Four of these hold a rover's solar panel above its body, so 16 a year. They also fix how high the thin plastic body shell sits.

Take the chassis plate's top face as zero. The plate is 6 mm thick and countersunk from below for an M4 screw. The shell's roof has a rubber grommet of 6.9 mm bore, whose lower lip must rest at 106.5 mm; the hole in the roof is 11 mm. The panel's underside lies at 114.5 mm. Panel and rib frame together are 8 mm thick, with a 3.2 mm hole.

A 50 N hand on the panel's corner pushes up to 150 N down one post and pulls 50 N up on each of two others. The shell must lift off upward once the panel is removed.

Three heights matter here: the plate, the grommet and the panel. One stepped bar sets them all. It is 10 mm bright 6061 bar, faced to 114.5 mm, with a neck turned to 7 mm from 106.5 mm up. The step is the shoulder on which the grommet lands, and the neck fills the 6.9 mm grommet with a slight squeeze that keeps dust out. Nothing above the shoulder is wider than the neck, so the shell lifts straight off.

The foot is tapped M4, 10 mm deep; an M4 × 14 through the 6 mm plate uses 8 mm of it. The top is tapped M3, 9 mm deep, and an M3 × 16 through the 8 mm panel also engages 8 mm. M3 leaves 2 mm of wall in the neck.

The neck is the weakest section: 150 N on 31 mm² is 4.8 MPa. Both ends have a 0.5 mm chamfer.

The model, in FreeCAD:

```python
"""Panel post. The roof's grommet lands on its shoulder, which sets the shell's height."""

import FreeCAD as App
import Part
from FreeCAD import Vector

LEAD = 0.5
PITCH = {1.6: 0.35, 2: 0.4, 2.5: 0.45, 3: 0.5, 4: 0.7}
BELLY_Z = 132
ROOF_Z = 250
SHELL_T = 2.5
SHEET_T = 1.5
PANEL_Z = 260
POST_D = 10
GROMMET_LIP = 1.5
POST_NECK = 7
RIB_H = 6
FRAME_Z = BELLY_Z + SHEET_T
FRAME_T = 6
DECK_Z = FRAME_Z + FRAME_T

UP = Vector(0, 0, 1)
DOWN = Vector(0, 0, -1)


def half_section(*corners):
    """(radius, z) corners of a turned piece."""
    points = [Vector(r, 0, z) for r, z in corners]
    return Part.Face(Part.makePolygon(points + points[:1]))


def drilled(shape, place, direction, d, depth, point=False):
    """A hole from place along direction; a blind one ends in the drill's point."""
    shape = shape.cut(Part.makeCylinder(d / 2, depth, place, direction))
    if point:
        shape = shape.cut(Part.makeCone(d / 2, 0, 0.3 * d, place + direction * depth, direction))
    return shape


def tapped(shape, place, direction, m, depth):
    """Blind threads, drilled two pitches deeper."""
    shape = drilled(shape, place, direction, m, depth)
    return drilled(shape, place, direction, m - PITCH[m], depth + 2 * PITCH[m], point=True)


FOOT_THREAD = 10
POST_L, POST_SHOULDER, POST_THREAD = PANEL_Z - RIB_H - DECK_Z, ROOF_Z - SHELL_T - GROMMET_LIP - DECK_Z, 9

post = half_section(
    (0, 0),
    (POST_D / 2 - LEAD, 0),
    (POST_D / 2, LEAD),
    (POST_D / 2, POST_SHOULDER),
    (POST_NECK / 2, POST_SHOULDER),
    (POST_NECK / 2, POST_L - LEAD),
    (POST_NECK / 2 - LEAD, POST_L),
    (0, POST_L),
).revolve(Vector(0, 0, 0), UP, 360)
post = tapped(post, Vector(0, 0, 0), UP, 4, FOOT_THREAD)
post = tapped(post, Vector(0, 0, POST_L), DOWN, 3, POST_THREAD)

result = post.removeSplitter()
Part.show(result)
```
